- Keeps a loose plastic gear in its place along a 2 mm steel axle.
- Datum: the gear's end face at 0. A fixed plastic bearing faces it at 9.2 mm.
- About 0.1 mm of play is wanted at each end.
- Both bores open to 2.25 mm at their mouths.
- The gear turns at up to 842 rpm and the axle at 58 rpm; the bearing stands still. Thrust is slight.
- Another gear's rim passes 4.0 mm from the axle's centre.
- Indoor use, lightly greased, 2,000 a year.

This is a plain distance piece between a turning face and a still one. Drawn stainless tube already has the section, so the lathe only parts it to length and breaks the edges.

It is 9.0 mm long, which leaves 0.1 mm at each end of the 9.2 mm gap. The tube is 3 mm outside, well clear of the passing rim. Its 2.2 mm bore is 0.2 mm loose on the axle, so it can turn with the gear or the axle, or lie still.

The outer edges are chamfered by only 0.05 mm. That leaves a ring from 2.25 to 2.9 mm in diameter, 0.325 mm wide, to bear on each plastic face. A larger chamfer would use up that ring.

The part in CadQuery (millimetres):

```python
"""Long spacer, along z. Its own end is at z = 0; in place, that end stands 0.1 from the gear's face."""

import cadquery as cq

CHANNEL_INSIDE = 23
WALL = 0.8
WHEEL_WIDTH = 1.5
COMPOUND_LENGTH = 5.5
BEARING_LENGTH = 5
END_PLAY = 0.1  # at each thrust face
TUBE_D = 3
TUBE_BORE = 2.2
TUBE_CHAMFER = 0.05
CHANNEL_WIDTH = CHANNEL_INSIDE + 2 * WALL
OUTPUT_BEARING_X = CHANNEL_INSIDE / 2 - WHEEL_WIDTH
LAY_BEARING_X = CHANNEL_WIDTH / 2 + WHEEL_WIDTH
LAY_GEAR_X = -LAY_BEARING_X + BEARING_LENGTH + END_PLAY + COMPOUND_LENGTH
IDLER_X = LAY_GEAR_X - WHEEL_WIDTH + COMPOUND_LENGTH
LONG_SPACER = OUTPUT_BEARING_X - IDLER_X - 2 * END_PLAY
length = LONG_SPACER

tube = (
    cq.Workplane("XY")
    .circle(TUBE_D / 2)
    .extrude(length)
    .edges("%CIRCLE")
    .chamfer(TUBE_CHAMFER)
    .faces(">Z")
    .workplane()
    .hole(TUBE_BORE)
)

result = tube
```
